A rubber-covered surge arrester is pulled off its bushing by an eye on its back. This piece is half of the reinforcement inside that eye.
- It works as a pair: a second copy, turned half round, lies against its flat side and is joined to it. Together they take 2.2 kN, straight back.
- Distances are from the outer face of the back wall. The rubber eye is 10 mm thick, 42 mm high and ends at 28 mm, narrowing over the last 10 mm to 26 mm. Its opening starts at 6 mm and is an arc of 12 mm radius about a centre at 9.5 mm. Up to 6 mm out, a rubber rib 54 mm high and 13 mm wide surrounds the eye's root.
- The wall is 7 mm thick and 68 mm across. High-voltage insulation lies behind it, so 2.5 mm of conducting rubber must stay on that side.
- The pull has to pass into the wall's rubber without tearing it. The rubber is moulded round the steel, which is primed first so that the two bond.
- Wet cabinets; rubber covers the piece except at small notches in the opening, where the mould grips it.
- 40,000 pieces a year.

Each leaf carries 1.1 kN. Rubber can take that only over a wide area, so the leaf ends in a flange of 27 mm radius, clipped to 50 mm high. Less its holes this is about 1,030 mm², or 1.1 MPa on average. Three 6 mm holes let the rubber key through. The average also needs the rubber bonded to the flange's inner face, so the primer can't be left out: only 2 mm of rubber lies outside the flange, and without the bond it could tear at the rim.

The leaf is stamped and bent from 2.5 mm stainless 304, which stands the damp. Inside, the bend's radius is one thickness. Outside it is 5 mm, so two leaves back to back leave a groove for a weld that joins the flanges.

Round the opening the steel stays 1 mm inside the rubber's outline. That leaves legs 7 mm wide, with 1,100 / (2 × 7 × 2.5) = 31 MPa of plain tension. The crown is 4.5 mm deep and also bends under the hook. It is the most loaded place, and a proof pull has to confirm it.

The model, in FreeCAD:

```python
"""Eye core."""

import math

import FreeCAD as App
import Part
from FreeCAD import Vector

BACK_X = 42
WALL = 2.5
BACK_WALL = 7
EYE_END = 70
EYE_H = 42
EYE_TIP_H = 26
EYE_SLOPE_L = 10
EYE_HOLE_X, EYE_HOLE_R = 51.5, 12
RIB_H = 6
CORE_T, CORE_COVER, CORE_FOOT_H = 2.5, 1, 50  # the eye's steel: two flanged leaves, back to back
FLANGE_X, FLANGE_R = BACK_X - BACK_WALL + WALL, 27  # 2.5 mm of conducting rubber lies between flange and insulation
CORE_KEY_D, CORE_KEY_R, CORE_KEY_SPREAD = 6, 19, 80  # three holes in each flange, which the rubber keys through


def eye_opening(grow=0):
    r = EYE_HOLE_R + grow
    flat_x = BACK_X + RIB_H - grow
    flat_z = math.sqrt(r**2 - (EYE_HOLE_X - flat_x)**2)
    low, high = Vector(flat_x, 0, -flat_z), Vector(flat_x, 0, flat_z)
    arc = Part.Arc(low, Vector(EYE_HOLE_X + r, 0, 0), high)
    return Part.Face(Part.Wire([arc.toShape(), Part.LineSegment(high, low).toShape()]))


def eye_outline(inset=0):
    """The eye's plate less its D-shaped opening, or the plate drawn in and the opening widened by the cover over the steel."""
    slope = math.atan2((EYE_H - EYE_TIP_H) / 2, EYE_SLOPE_L)
    back_x, end_x = BACK_X - 2 + inset, EYE_END - inset
    slope_x = EYE_END - EYE_SLOPE_L - inset * math.tan(slope / 2)
    side_z = EYE_H / 2 - inset
    tip_z = EYE_TIP_H / 2 - inset * math.tan((math.pi / 2 - slope) / 2)
    points = [(back_x, -side_z), (slope_x, -side_z), (end_x, -tip_z),
              (end_x, tip_z), (slope_x, side_z), (back_x, side_z), (back_x, -side_z)]
    plate = Part.Face(Part.makePolygon([Vector(x, 0, z) for x, z in points]))
    return plate.cut(eye_opening(inset)).Faces[0]


def make_eye_core():
    """The leaf on the side of +y. The pull is along +x, and the back wall's outer face is at x = BACK_X."""
    foot_l = BACK_X + RIB_H - CORE_COVER - FLANGE_X
    foot = Part.makeBox(foot_l, CORE_T, CORE_FOOT_H, Vector(FLANGE_X, 0, -CORE_FOOT_H / 2))
    blade = eye_outline(CORE_COVER).extrude(Vector(0, CORE_T, 0)).fuse(foot).removeSplitter()
    corners = [e for e in blade.Edges
               if e.CenterOfMass.x > BACK_X and abs(e.CenterOfMass.y - CORE_T / 2) < 1e-4]
    blade = blade.makeFillet(CORE_T / 2, corners)

    half_h = CORE_FOOT_H / 2
    arc_y = math.sqrt(FLANGE_R**2 - half_h**2)
    low, high = Vector(FLANGE_X, arc_y, -half_h), Vector(FLANGE_X, arc_y, half_h)
    arc = Part.Arc(low, Vector(FLANGE_X, FLANGE_R, 0), high).toShape()
    sides = Part.makePolygon([high, Vector(FLANGE_X, 0, half_h), Vector(FLANGE_X, 0, -half_h), low])
    flange = Part.Face(Part.Wire([arc] + sides.Edges)).extrude(Vector(CORE_T, 0, 0))
    for angle in (-CORE_KEY_SPREAD / 2, 0, CORE_KEY_SPREAD / 2):
        a = math.radians(angle)
        center = Vector(FLANGE_X, CORE_KEY_R * math.cos(a), CORE_KEY_R * math.sin(a))
        flange = flange.cut(Part.makeCylinder(CORE_KEY_D / 2, CORE_T, center, Vector(1, 0, 0)))

    leaf = blade.fuse(flange).removeSplitter()
    for inward in (CORE_T, 0):  # the bend, inside and outside
        middle = Vector(FLANGE_X + inward, inward, 0)
        bend = [e for e in leaf.Edges if e.CenterOfMass.distanceToPoint(middle) < 1e-4]
        leaf = leaf.makeFillet(2 * CORE_T - inward, bend)
    return leaf


result = make_eye_core()
Part.show(result)
```
